Two universal joints pass the turning of a motor down a leaning shaft. Each joint has two of these forks, set at 90° to each other. Datum: the joint's centre, with the shaft's axis as height.

- Shaft end: 12 mm across, its tip at height 16, with a 4 mm key that starts at 17 or 18, runs to 27 or beyond, and has its top 7.5 mm from the axis. An M4 thread crosses the shaft at 21, square to the key. One of the four shafts has a 25 mm shoulder at 28; on another a 20 mm ring buffer starts there and bears on the hub's end.
- Cross: 16.48 mm over its thrust faces, which are ground to suit once the bushes are pressed in, with 4 mm pins. They run in bought flanged bushes: body 5.5 mm, flange 9 mm across and 0.75 thick, 4 long overall.
- End play of the cross: 0.05 mm at most.
- The joint bends up to 45° without touching.
- Peak torque 8 N m, at up to 33° of lean.
- 800 a year, in dry and dusty air.

The ears stand 18 mm apart: the cross, two bush flanges and 0.02 mm of play. The outside is 28 mm across, so each ear is 5 mm thick at the bush.

An ear ends 5 mm past the joint's centre. Its farthest point is then √(14² + 5²) = 14.9 mm from the centre, and the floor between the ears lies at 15. So the opposite fork's floor clears it at any bend.

At full lean a pin pushes with 8 / (2 x 0.0106) / cos 33° = 450 N. The ear's root, at the floor, bends with 450 x 15 / 46 = 147 MPa, which C45 bears.

The hub is 20 mm across and ends at 28, with a broached keyway. An M4 cap screw on a spot face goes through it into the shaft. Hub and bore are turned, the ears milled.

The model, in CadQuery:

```python
"""Yoke. The joint's centre is the origin, the ears stand on X, the hub points up."""

import cadquery as cq

LEAD_IN = 0.5
SPINDLE_D = 12
YOKE_D, YOKE_HUB_D, YOKE_LENGTH, YOKE_FLOOR, YOKE_GAP, YOKE_EAR, YOKE_ROUND = 28, 20, 28, 15, 18, 10, 4
YOKE_TAPER = (13, 18)
YOKE_SCREW_Z, YOKE_SCREW_HOLE, YOKE_SPOT_D, YOKE_SPOT_X = 21, 4.1, 8, 9  # a cap screw goes through each hub into a thread across its shaft
KEY = 4
KEYWAY_TO = 7.8
BUSH_D = 5.5

YOKE_SECTION = [(YOKE_D / 2, -YOKE_EAR / 2), (YOKE_D / 2, YOKE_TAPER[0]), (YOKE_HUB_D / 2, YOKE_TAPER[1]), (YOKE_HUB_D / 2, YOKE_LENGTH - LEAD_IN), (YOKE_HUB_D / 2 - LEAD_IN, YOKE_LENGTH)]
YOKE_SPOT = cq.Plane.named("YZ", origin=(YOKE_SPOT_X, 0, YOKE_SCREW_Z))

ear, bore = YOKE_EAR / 2, SPINDLE_D / 2 + 0.01

side = (
    cq.Workplane("YZ")
    .polyline([(-ear, -ear), (ear, -ear), (ear, YOKE_FLOOR), (YOKE_D, YOKE_FLOOR), (YOKE_D, YOKE_LENGTH), (-YOKE_D, YOKE_LENGTH),
               (-YOKE_D, YOKE_FLOOR), (-ear, YOKE_FLOOR)])
    .close()
    .extrude(YOKE_D, both=True)
    .edges("|X").edges("<Z").fillet(YOKE_ROUND)
)

yoke = (
    cq.Workplane("XZ")
    .polyline([(bore, -ear), *YOKE_SECTION, (bore + LEAD_IN, YOKE_LENGTH), (bore, YOKE_LENGTH - LEAD_IN)])
    .close()
    .revolve(360, (0, 0), (0, 1))
    .intersect(side)
    .cut(cq.Workplane().box(YOKE_GAP, YOKE_D, 2 * YOKE_FLOOR))
    .cut(cq.Workplane("YZ").circle(BUSH_D / 2).extrude(YOKE_D, both=True))
    .cut(cq.Workplane().box(KEY, KEYWAY_TO, YOKE_LENGTH, centered=(True, False, False)))
    .cut(cq.Workplane(YOKE_SPOT).circle(YOKE_SPOT_D / 2).extrude(YOKE_D))
    .cut(cq.Workplane(YOKE_SPOT).circle(YOKE_SCREW_HOLE / 2).extrude(-YOKE_SPOT_X))
)

result = yoke
```
